A gearmotor sits still inside a turning tube of 47.2 mm bore. This part joins the motor's housing to a rubber cushion, which passes the reaction torque of 2.8 N m on to a fixed shaft.

Take the part's cable-side face as zero.
- Cushion: from 0 to 15 mm, eight lobes, 38.5 mm over the crowns, 26.2 mm in the valleys, lobes 8.2 mm wide, all at zero; from there its sides taper in by 1.5°. It wants a squeeze of 0.5 mm on the diameter and 0.2 mm on the lobe width.
- Fixed shaft: ends at 14 mm. A 9 mm ring on the cable follows it to 19 mm.
- Housing: steel, 45 mm outside, bore 42.5 mm, end face at 23 mm.
- Plastic bearing shield inside the housing: its rim, 38.7 to 41.8 mm across, faces us at 36 mm and must be held down.

Nine loose cable cores need room between ring and shield. It gets to about 100 °C. Yearly need: 50,000.

The lobed socket would be slow to machine, so this is a die casting in A380, turned outside afterwards.

The socket is 38 mm over the lobes and 27 mm between them, with lobes 8 mm wide, which gives the squeeze asked for. It is 15 mm deep and follows the cushion's 1.5° taper, which also serves as draft. Each lobe carries 2.8 / (8 × 0.01625) = 22 N, so the 3.2 mm wall outside the lobes is lightly loaded.

A 3 mm web closes the socket, with a 16 mm hole that lets the cable's ring through. Behind it, a 37.5 mm bore, 18 mm long, gives the cores their room.

The spigot is 42.56 mm, a press fit in the housing, and 13.3 mm long. That puts its shoulder at 22.7 mm, 0.3 mm short of the housing. The end face therefore lands on the shield and clamps it, and the housing cannot stop it early.

The model, in build123d:

```python
"""Rear mount."""

import math
from build123d import *

PRESS = 0.06  # interference of the large turned seats, which are held to IT7
LEAD = 0.5
DRAFT, CAST_R = 1.5, 0.7
BIG_BEARING = BIG_ID, BIG_OD, BIG_W = 15, 32, 9  # ISO 15, 6002
AXLE_COLLAR_L = 1
END_BEARING_X = 5
LOBES, LOBE_D, LOBE_ROOT, LOBE_W, LOBE_RADII, CUSHION_L = 8, 38, 27, 8, (2.5, 0.8), 15
DRUM_L = 8
WEB = 3
MOUNT_D, MOUNT_HOLE, MOUNT_BORE = 44.5, 16, 37.5
MOUNT_SPIGOT = 13.3  # seats on the rear shield and clamps it; the shoulder stays just clear of the housing
REAR_HUB_X = END_BEARING_X + BIG_W + AXLE_COLLAR_L
MOUNT_X = REAR_HUB_X + DRUM_L
MOUTH_SEAT = 42.5
SHIELD_X = 59
CUT, KEEP = Mode.SUBTRACT, Mode.INTERSECT
FROM_AXIS = (Align.MIN, Align.CENTER)


def rod(d, start, end, draft=0, mode=Mode.ADD):
    """A round length of the piece in hand; with draft it narrows from start to end."""
    end_r = d / 2 - abs(end - start) * math.tan(math.radians(draft))
    with BuildSketch(Plane.XZ) as half:
        Polygon((0, start), (d / 2, start), (end_r, end), (0, end), align=None)
    revolve(half.sketch, mode=mode)


def rims(body, *places):
    """The round edges at each (diameter, z)."""
    return [edge for edge in body.edges().filter_by(GeomType.CIRCLE) for d, z in places
            if abs(2 * edge.radius - d) < 0.01 and (edge.arc_center - (0, 0, z)).length < 0.01]


def die_core(outline, depth, angle=DRAFT):
    """A drafted room with a filleted floor."""
    with BuildPart() as core:
        extrude(outline, depth)
        draft(core.faces().filter_by(Plane.XY, reverse=True), Plane.XY, angle)
        fillet(core.edges().group_by(Axis.Z)[-1], CAST_R)
    return core.part


def star(tip, root, width, tip_r, root_r):
    with BuildSketch() as outline:
        Circle(root / 2)
        with PolarLocations(0, LOBES):
            Rectangle(tip, width, align=FROM_AXIS)
        Circle(tip / 2, mode=KEEP)
        for d, r in ((tip, tip_r), (root, root_r)):
            fillet([v for v in outline.vertices() if abs(math.hypot(v.X, v.Y) - d / 2) < 0.01 and abs(v.Y) > 0.01], r)
    return outline.sketch


LOBED = star(LOBE_D, LOBE_ROOT, LOBE_W, *LOBE_RADII)

end = SHIELD_X - MOUNT_X
shoulder = end - MOUNT_SPIGOT
with BuildPart() as mount:
    rod(MOUNT_D, 0, shoulder)
    rod(MOUTH_SEAT + PRESS, shoulder, end)
    chamfer(rims(mount, (MOUNT_D, 0), (MOUTH_SEAT + PRESS, end)), LEAD)
    add(die_core(LOBED, CUSHION_L), mode=CUT)
    rod(MOUNT_BORE, end, CUSHION_L + WEB, DRAFT, CUT)
    rod(MOUNT_HOLE, CUSHION_L, CUSHION_L + WEB, 2 * DRAFT, CUT)
    fillet(mount.edges().filter_by(GeomType.CIRCLE).filter_by_position(Axis.Z, CUSHION_L + 1, shoulder - 1).sort_by(SortBy.RADIUS)[-1], CAST_R)

result = mount.part
```
